- Covers the rear of a generator radiator. It keeps hands and tools off the hot fins and lets the cooling air out.
- Fixed to two upright flanges in one plane, 800 mm over their outer edges. M8 nuts stand 382 mm each side of the centre line, at 175, 460 and 750 mm above the skid.
- The fin area behind is 657 mm wide, from 194 to 785 mm above the skid.
- The radiator's tanks end 10 mm in front of that plane, so nothing may project forward by more than a few millimetres.
- Two cross ribs, 3 mm thick and 20 deep, stand on its rear face with their middles at heights 380 and 590.
- Air flow 2.8 m³/s, warm; no fan within reach.
- Yearly need: 1,500.

Air has to leave over the whole fin area, so the slots cover 654 × 616 mm, from 177 to 793 mm above the skid. Each slot is 10 × 96 mm with 4 mm webs, twice the thickness of the 2 mm steel sheet. The 282 slots open 0.26 m², about two thirds of the slotted field.

So much open area leaves a limp sheet. The slots are therefore grouped in three fields, with 14 mm of plain sheet between them where the ribs are welded. The upper and lower edges are folded 22 mm to the rear, away from the tanks.

The sheet is 800 × 660 mm, reaches the outer edges of both flanges and has six 9 mm holes for the M8 screws. A turret punch repeats one slot tool across it, two folds follow, and it is powder coated with its ribs.

The model, in FreeCAD:

```python
"""Outlet screen. Three fields of slots; its upper and lower edges are folded out for stiffness.

The origin is the middle of the front face, 485 mm above the skid; y points down and z to the rear."""

import FreeCAD as App
import Part
from FreeCAD import Vector

SIDES = -1, 1
WIDTH = 800
SCREEN_T = 2
HOLE = 9  # clearance for M8
FLANGE_X, FLANGE_Z = 382, (175, 460, 750)  # screws in the flanges
SLOT_W = 10
SCREEN_H, SCREEN_Z, SCREEN_RIM, SCREEN_SLOT, SCREEN_WEB = 660, 485, 22, 96, 4
BAY_H = 210
BAY_SLOTS = (47, 2)


def rounded_box(length, w, h, z, r):
    """Box along x, standing on height z, with its two long lower edges rounded."""
    box = Part.makeBox(length, w, h, Vector(-length / 2, -w / 2, z))
    edges = [
        e for e in box.Edges
        if e.BoundBox.XLength > length / 2 and e.CenterOfMass.z < z + h / 2
    ]
    return box.makeFillet(r, edges)


def channel(length, w, h, t, inside=1):
    """Folded channel along x, its back on the XY plane; the inside radius of its bends is given in thicknesses."""
    outer = rounded_box(length, w, h, 0, (inside + 1) * t)
    inner = rounded_box(length, w - 2 * t, h - t, t, inside * t)
    return outer.cut(inner)


def upright_slot(length, w, t):
    """Slot along y with round ends, centred on the origin; length is overall."""
    r = w / 2
    y = length / 2 - r
    a, b, c, d = Vector(r, -y, 0), Vector(r, y, 0), Vector(-r, y, 0), Vector(-r, -y, 0)
    outline = Part.Wire([
        Part.LineSegment(a, b).toShape(),
        Part.Arc(b, Vector(0, y + r, 0), c).toShape(),
        Part.LineSegment(c, d).toShape(),
        Part.Arc(d, Vector(0, -y - r, 0), a).toShape(),
    ])
    return Part.Face(outline).extrude(Vector(0, 0, t))


screen = channel(WIDTH, SCREEN_H, SCREEN_RIM, SCREEN_T)

slot = upright_slot(SCREEN_SLOT, SLOT_W, SCREEN_T)
columns, rows = BAY_SLOTS
bay = Part.makeCompound([
    slot.translated(Vector(
        (i - (columns - 1) / 2) * (SLOT_W + SCREEN_WEB),
        (j - (rows - 1) / 2) * (SCREEN_SLOT + SCREEN_WEB),
        0,
    ))
    for i in range(columns)
    for j in range(rows)
])
for y in (-BAY_H, 0, BAY_H):
    screen = screen.cut(bay.translated(Vector(0, y, 0)))

holes = Part.makeCompound([
    Part.makeCylinder(HOLE / 2, SCREEN_T, Vector(s * FLANGE_X, SCREEN_Z - z, 0))
    for s in SIDES
    for z in FLANGE_Z
])

result = screen.cut(holes)
Part.show(result)
```
